The arms of a toy quadcopter are carbon tubes, 3 mm square, that slide into sockets in a centre frame. A tube this small can't take a screw itself. This part, fitted on the tube, keeps it from pulling out and lets the customer remove it.

Distances r run from the craft's axis along the arm.

- The tube starts at r = 23.9 and must stay bare up to r = 30.5, where its socket is only 3.1 wide.
- From r = 30.5 the socket is 5.4 wide. Its roof touches the tube's top and must go on doing so, because landings press the tube against it with about 31 N.
- Frame faces for screws lie level with the tube's underside. The screws are 1.4 mm, driven from below at r = 33.3, 4.4 to each side.
- Beyond r = 38, keep clear.
- 200,000 a year.

Since the tube can't be drilled, the part is a cradle glued round three of its sides. The slot is 3.1 wide, which leaves 0.05 of glue on each side. Over 6.5 mm of length, floor and cheeks give over 50 mm² of bond.

The tube's top stays bare, and the cheeks end 0.12 below it. The landing load then goes from carbon to roof, and neither glue nor screws carry it.

The body is 5.3 wide, an easy fit in the socket. Its inner end meets the step at r = 30.5 and so sets how far the arm goes in. Two ears reach out under the frame's faces, 1.8 thick, with 1.6 holes for the screws. ABS is enough, as the landing load bypasses the part. The shape has no undercut, so a plain two-plate injection mould makes it.

CAD program (CadQuery, mm):

```python
"""Arm root. A cradle with two ears, glued on the arm; origin under it on the craft's axis, +x out along the arm."""

import cadquery as cq

LEAD_IN = 0.3
GLUE_PLAY = 0.1                       # room for the adhesive in glued seats
ARM = 3
SEAT_LEAD_IN = 0.2
ROOT_START, ROOT_END, ROOT_WIDTH, ROOT_FLOOR, ROOT_EAR = 30.5, 37, 5.3, 1.8, 4
ROOT_SCREW_R, ROOT_SCREW_SIDE = 33.3, 4.4
CHANNEL_PLAY = 0.06
FRAME_SCREW = (1.4, 5, 2.7, 1.15)
SCREW_PLAY = 0.2
ROOT_HOLES = [(ROOT_SCREW_R, side * ROOT_SCREW_SIDE) for side in (1, -1)]

slot, half, cheek = (ARM + GLUE_PLAY) / 2, ROOT_WIDTH / 2, ARM - 2 * CHANNEL_PLAY
floor = cq.Workplane("XY", origin=(ROOT_START, 0, 0)).box(
    ROOT_END - ROOT_START, ROOT_WIDTH, ROOT_FLOOR, centered=(False, True, False)
)
root = (
    cq.Workplane("XY")
    .center(ROOT_SCREW_R, 0)
    .slot2D(2 * ROOT_SCREW_SIDE + ROOT_EAR, ROOT_EAR, 90)
    .extrude(ROOT_FLOOR)
    .union(floor)
    .faces(">Z")
    .workplane(origin=(0, 0, 0))
    .pushPoints(ROOT_HOLES)
    .hole(FRAME_SCREW[0] + SCREW_PLAY)
)
for side in (1, -1):
    section = [(slot, 0), (half, 0), (half, cheek), (slot + SEAT_LEAD_IN, cheek), (slot, cheek - LEAD_IN)]
    root = root.union(
        cq.Workplane("YZ", origin=(ROOT_START, 0, 0))
        .polyline([(side * y, ROOT_FLOOR + z) for y, z in section])
        .close()
        .extrude(ROOT_END - ROOT_START)
    )

result = root
```
